A plain 25 mm pin anchors a hydraulic cylinder between two steel cheeks. It has a head at one end; at the other it ends level with the cheek's outer face and has an M12 thread in its centre, 26 mm deep. Something has to close that end so that the pin can't work out of its 25.4 mm hole, yet a depot fitter can draw it with one spanner. The cylinder loads the pin across its axis, so only stray side forces reach this piece. It sits outdoors on a boom tip, and 100 are needed a year.

A disc under one M12 bolt is enough, as long as the bolt stays tight. At 40 mm across it overlaps the 25.4 mm hole by 7.3 mm all round, so it can't pull through.

With a plain round head the pin is free to turn, so the cylinder can work the bolt loose as it swings, and a spanner on the bolt may only spin the pin. The pin's designer is therefore asked for a flat on the head, 15 mm from its axis. The cheek's designer is asked for a stop beside it: a steel bar 30 mm long and 10 mm square, 16 mm from the hole's centre, welded along its outer side before the cheek is glued to the boom. The 1 mm gap lets the head go in easily, yet the pin can turn only a few degrees. The bolt goes in with medium-strength thread lock, which a spanner still undoes; it needs a fresh drop each time the pin is refitted.

It is 8 mm thick, which keeps it flat under the bolt head and leaves 22 mm of an M12 × 30 bolt in the 26 mm thread. The 13.5 mm hole is a plain clearance hole, since nothing has to be centred.

S355 sheet is laser-cut, hole included, and needs no machining. Tumbling breaks the edges that a hand meets, and zinc plating keeps rust off a piece that is taken off for service, where paint would chip.

The part in CadQuery (millimetres):

```python
"""Small pin keeper."""

import cadquery as cq

GUSSET_T = 8
RAM_PIN_D = 25
CLEAR = {2.5: 2.9, 3: 3.4, 4: 4.5, 5: 5.5, 6: 6.6, 8: 9, 10: 11, 12: 13.5, 16: 17.5}

PIVOT_HEAD = 0.8
d = RAM_PIN_D

# Its M12 x 30 bolt goes in with medium-strength thread lock
result = cq.Workplane("XY").circle(PIVOT_HEAD * d).circle(CLEAR[12] / 2).extrude(GUSSET_T)
```
